Design the sliding jaw, 600 a year, that carries a user's finger on two M8 screws 25 mm apart, in front of a gripper's housing. From the housing's centre and front face, it slides outward 20 mm in a channel 27.97 mm wide and 46 mm deep, on a 20 mm rod 19.5 mm back, using two 20x23x10 dry bushes and four 28x7x1.8 mm bronze pads against the walls; a pinion (module 2, 22 teeth, 20 degrees) drives it from 33.5 mm out and 61 mm back, and a side plate stands 66 mm out. It must clear a front cover reaching 21.25 mm out and 2 mm back, and a rack rod 13.5 mm to each side of centre, whose tip comes forward from 54 to 34 mm as the jaw opens; it bears 530 N along the finger, 62.8 N m in the grip's plane and 62 N m across it.

Hard teeth and a stiff finger call for steel. I mill C45 flat bar, cut the rack, induction harden the teeth, grind the sides and the bush seat, and nickel plate it.

The finger is 16 mm thick and stands 48 mm out. Beside an M8 hole, 62.8 N m gives about 62,800/840 = 75 MPa. Its inner face, 23.5 mm out, clears the cover. The base starts 2 mm from centre; when the rod's tip reaches its back, it has moved to 15 mm and clears the rod.

Friction falls as the bushes move apart, so a round heel carries the outer one. The heel ends at 45.6 mm, 0.4 mm short of the side plate when open. The bushes' centres are then 32.6 mm apart. The pads' pockets lie 12 mm before and behind the bore's axis, because only 2.35 mm of steel covers it. Everything is symmetrical about the mid-plane, so the same piece turned over serves the other side.

The part in FreeCAD (millimetres):

```python
"""Jaw. The right jaw where it stands when closed; the left one is the same piece turned over."""

import math
import FreeCAD as App
import Part
from FreeCAD import Vector

EDGE = 0.5  # broken edges and hole mouths
FINE_EDGE = 0.3
HARD_ANODISE = 0.03  # on the body; half of it grows outward
STROKE = 20  # of the piston, and of each jaw
MODULE, TEETH, PRESSURE_ANGLE = 2, 22, 20
BACKLASH = 0.08  # off each partner's tooth
PITCH = math.pi * MODULE
PITCH_R = MODULE * TEETH / 2
DEDENDUM = 1.25 * MODULE
RACK_FILLET = 0.6
BODY_W = 132
PINION_X, PINION_Y = 33.5, 61
CHANNEL_W = 28
JAW_GAP, FINGER_T, FINGER_L = 47, 16, 48
JAW_W = CHANNEL_W - 0.3
JAW_OUTER = JAW_GAP / 2 + FINGER_T
JAW_INNER, JAW_BASE_Y, JAW_FILLET = 2, 3, 2
JAW_PITCH_Y = PINION_Y - PITCH_R
JAW_GAPS = [PINION_X - k * PITCH for k in range(-1, 6)]
FINGER_HOLES_Y = (-15, -40)
FINGER_THREAD_D, FINGER_THREAD_PITCH = 8, 1.25  # M8 through, for the user's fingers
GUIDE_Y = 19.5
JAW_BUSH_D = 23
HEEL_D, OVERTRAVEL = 27, 0.4  # the heel carries the outer bush, and stops this far short of the side plate
HEEL_END = BODY_W / 2 - STROKE - OVERTRAVEL
PAD_L, PAD_W, PAD_T, PAD_X, PAD_SPACING = 28, 7, 1.8, 23.5, 24
PAD_ROOM = 0.2  # in its pocket, for the adhesive
SLIDE_PLAY = 0.02  # both sides together; the pads are ground on their jaw, to suit the anodised channel
PAD_FLOOR = (CHANNEL_W - HARD_ANODISE - SLIDE_PLAY) / 2 - PAD_T
SIDES = (-1, 1)
PADS_Y = [GUIDE_Y + s * PAD_SPACING / 2 for s in SIDES]


def mouth_d(d, pitch):
    return d + pitch / 2


def through_hole(x1, x2, y, d, mouth):
    """A hole along x from x1 to x2, with a 90 degree chamfer at both mouths."""
    return [
        Part.makeCylinder(d / 2, x2 - x1, Vector(x1, y, 0), Vector(1, 0, 0)),
        Part.makeCone(mouth / 2, 0, mouth / 2, Vector(x1, y, 0), Vector(1, 0, 0)),
        Part.makeCone(mouth / 2, 0, mouth / 2, Vector(x2, y, 0), Vector(-1, 0, 0)),
    ]


def rack_gaps(pitch_y, centres):
    """Tooth gaps of a rack whose pitch line is parallel to the x axis and whose teeth point along y."""
    slope, half = math.tan(math.radians(PRESSURE_ANGLE)), (PITCH / 2 + BACKLASH) / 2
    root, top = half - DEDENDUM * slope, half + DEDENDUM * slope
    points = [(-root, -DEDENDUM), (root, -DEDENDUM), (top, DEDENDUM), (-top, DEDENDUM)]
    points = [Vector(x, y, -JAW_W) for x, y in points]
    gap = Part.Face(Part.makePolygon(points + points[:1])).extrude(Vector(0, 0, 2 * JAW_W))
    root_edges = [e for e in gap.Edges if e.Length > JAW_W and e.CenterOfMass.y < 0]
    gap = gap.makeFillet(RACK_FILLET, root_edges)
    return [gap.translated(Vector(c, pitch_y, 0)) for c in centres]


def pad_pocket(y, side):
    """Pocket of one pad, from its floor outward."""
    r = (PAD_W + PAD_ROOM) / 2
    a = (PAD_L + PAD_ROOM) / 2 - r
    z = side * PAD_FLOOR
    p1, p2 = Vector(PAD_X - a, y - r, z), Vector(PAD_X + a, y - r, z)
    p3, p4 = Vector(PAD_X + a, y + r, z), Vector(PAD_X - a, y + r, z)
    slot = Part.Wire([
        Part.LineSegment(p1, p2).toShape(),
        Part.Arc(p2, Vector(PAD_X + a + r, y, z), p3).toShape(),
        Part.LineSegment(p3, p4).toShape(),
        Part.Arc(p4, Vector(PAD_X - a - r, y, z), p1).toShape(),
    ])
    return Part.Face(slot).extrude(Vector(0, 0, side * PAD_T))


back, face = JAW_PITCH_Y + MODULE, JAW_GAP / 2
z = -JAW_W / 2
fillet_start = Vector(face - JAW_FILLET, JAW_BASE_Y, z)
fillet_end = Vector(face, JAW_BASE_Y - JAW_FILLET, z)
fillet_mid = Vector(
    face - JAW_FILLET + JAW_FILLET * math.sqrt(0.5),
    JAW_BASE_Y - JAW_FILLET + JAW_FILLET * math.sqrt(0.5),
    z,
)
sides = Part.makePolygon([
    fillet_end,
    Vector(face, -FINGER_L, z),
    Vector(JAW_OUTER, -FINGER_L, z),
    Vector(JAW_OUTER, back, z),
    Vector(JAW_INNER, back, z),
    Vector(JAW_INNER, JAW_BASE_Y, z),
    fillet_start,
])
outline = Part.Wire(sides.Edges + [Part.Arc(fillet_start, fillet_mid, fillet_end).toShape()])
jaw = Part.Face(outline).extrude(Vector(0, 0, JAW_W))
jaw = jaw.makeChamfer(EDGE, [e for e in jaw.Edges if e.CenterOfMass.y < -FINGER_L + 0.01])
jaw = jaw.cut(rack_gaps(JAW_PITCH_Y, JAW_GAPS))

# Heel, bushes' seat and the pads' pockets
heel = Part.makeCylinder(HEEL_D / 2, HEEL_END - JAW_OUTER, Vector(JAW_OUTER, GUIDE_Y, 0), Vector(1, 0, 0))
heel = heel.makeChamfer(FINE_EDGE, [e for e in heel.Edges if e.CenterOfMass.x > HEEL_END - 0.01])
jaw = jaw.fuse(heel).removeSplitter()
jaw = jaw.cut(through_hole(JAW_INNER, HEEL_END, GUIDE_Y, JAW_BUSH_D, JAW_BUSH_D + 2 * EDGE))
jaw = jaw.cut([pad_pocket(y, side) for side in SIDES for y in PADS_Y])

for y in FINGER_HOLES_Y:
    mouth = mouth_d(FINGER_THREAD_D, FINGER_THREAD_PITCH)
    jaw = jaw.cut(through_hole(face, JAW_OUTER, y, FINGER_THREAD_D, mouth))

result = jaw
Part.show(result)
```
